Closes the open end of a cylinder barrel, guides and seals its rod, and stops its piston. Depths are from the barrel's mouth face.

- Barrel: M75x1.5 female thread 20 mm deep; 70 H8 bore from 30 mm inward. An oil way between 52 and 58 mm must stay open.
- Rod: 30 mm f7, chromed.
- Piston: its 49 mm diameter face must stop at a depth of 46 mm, with 69.3 kN.
- Bought parts to house: rod bush 30 x 34 x 30; U-cup 30 x 40 x 7, for an 8 mm groove; press-in wiper 40 mm across with a 5 mm case; O-ring 64 x 3.5 with a 1.4 mm backup ring.
- 180 bar, 270 bar at proof; mud and washing outside.
- Workshops take it out with a hook spanner.
- Outside diameter up to 100 mm; 2,000 a year.

Nothing is welded here, so I use C45, turned from bar. Spigot, thread, bush seat and seal grooves are cut in one chucking, which keeps rod and bore in line.

The nose ends 46 mm deep, 6 mm short of the oil way. The bush sits 1 mm behind it, so the piston strikes steel and not the bush. Next come the U-cup's groove and, at the outer face, the wiper's recess. Between them the hole is 30.3 mm, clear of the rod.

The O-ring's groove is 64.4 mm in diameter, which squeezes the 3.5 mm cord by 20 %. Its 6.2 mm width also takes the backup ring, on the air side.

About 13 mm of full thread carries the piston's thrust at 46 MPa in shear. An 84 x 10 mm flange seats on the barrel's mouth, with four 10 mm notches for the spanner.

CAD program (CadQuery, mm):

```python
"""Gland. Z runs outward from its nose; the barrel's mouth face is at Z = 46."""

import math
import cadquery as cq

EDGE = 0.5  # broken edges
LEAD_L, LEAD_ANGLE = 4, 20  # lead-in cones that a seal passes
LEAD_SLOPE = math.tan(math.radians(LEAD_ANGLE))
LEAD = LEAD_L * LEAD_SLOPE
MOUTH_D = 75
BUSH_OD = 34
BUSH_L = 30
SEAT_LEAD = 1  # length of the lead-in cone of the bush's seat
GLAND_L, GLAND_D = 56, 69.9
FLANGE_D, FLANGE_T, FLANGE_EDGE = 84, 10, 1
NOTCHES, NOTCH_W, NOTCH_DEEP, NOTCH_L, NOTCH_R = 4, 10, 5.5, 8, 2  # for a DIN 1810 hook spanner, 80 to 90
GLAND_THREAD_L, GLAND_RELIEF_D, GLAND_RELIEF_W, THREAD_EDGE = 19, 72, 4.15, 1.5
STATIC_Z = 7
STATIC_W = 6.2
STATIC_D = 64.4
BUSH_BACK = 1  # the rod's bush lies this far behind the nose, which the piston strikes
THROAT_D = 30.3  # clear of the rod
CUP_Z = 35
CUP_W = 8
CUP_D = 40
WIPER_D = 40
WIPER_CASE = 5


def half_section(*corners):
    """Half a section through the axis, from (diameter, z) corners."""
    return cq.Workplane("XZ").polyline([(d / 2, z) for d, z in corners]).close()


shoulder = GLAND_L - FLANGE_T
thread = shoulder - GLAND_THREAD_L
gland = half_section(
    # nose and static seal's groove
    (BUSH_OD + 2 * SEAT_LEAD * LEAD_SLOPE, 0),
    (GLAND_D - 2 * LEAD, 0),
    (GLAND_D, LEAD_L),
    (GLAND_D, STATIC_Z),
    (STATIC_D, STATIC_Z),
    (STATIC_D, STATIC_Z + STATIC_W),
    (GLAND_D, STATIC_Z + STATIC_W),
    # thread and its relief
    (GLAND_D, thread),
    (MOUTH_D - 2 * THREAD_EDGE, thread),
    (MOUTH_D, thread + THREAD_EDGE),
    (MOUTH_D, shoulder - GLAND_RELIEF_W),
    (GLAND_RELIEF_D, shoulder - GLAND_RELIEF_W),
    (GLAND_RELIEF_D, shoulder),
    # flange
    (FLANGE_D - 2 * EDGE, shoulder),
    (FLANGE_D, shoulder + EDGE),
    (FLANGE_D, GLAND_L - FLANGE_EDGE),
    (FLANGE_D - 2 * FLANGE_EDGE, GLAND_L),
    # wiper's seat
    (WIPER_D + 2 * EDGE, GLAND_L),
    (WIPER_D, GLAND_L - EDGE),
    (WIPER_D, GLAND_L - WIPER_CASE),
    (THROAT_D, GLAND_L - WIPER_CASE),
    # cup's groove
    (THROAT_D, CUP_Z + CUP_W),
    (CUP_D, CUP_Z + CUP_W),
    (CUP_D, CUP_Z),
    (THROAT_D, CUP_Z),
    # bush's seat
    (THROAT_D, BUSH_BACK + BUSH_L),
    (BUSH_OD, BUSH_BACK + BUSH_L),
    (BUSH_OD, SEAT_LEAD),
).revolve(360, (0, 0, 0), (0, 1, 0))

notch = (
    cq.Workplane("XY")
    .box(2 * NOTCH_DEEP, NOTCH_W, NOTCH_L, centered=(True, True, False))
    .edges("|Z")
    .fillet(NOTCH_R)
    .translate((FLANGE_D / 2, 0, GLAND_L - NOTCH_L))
)
for i in range(NOTCHES):
    gland = gland.cut(notch.rotate((0, 0, 0), (0, 0, 1), i * 360 / NOTCHES))

result = gland
```
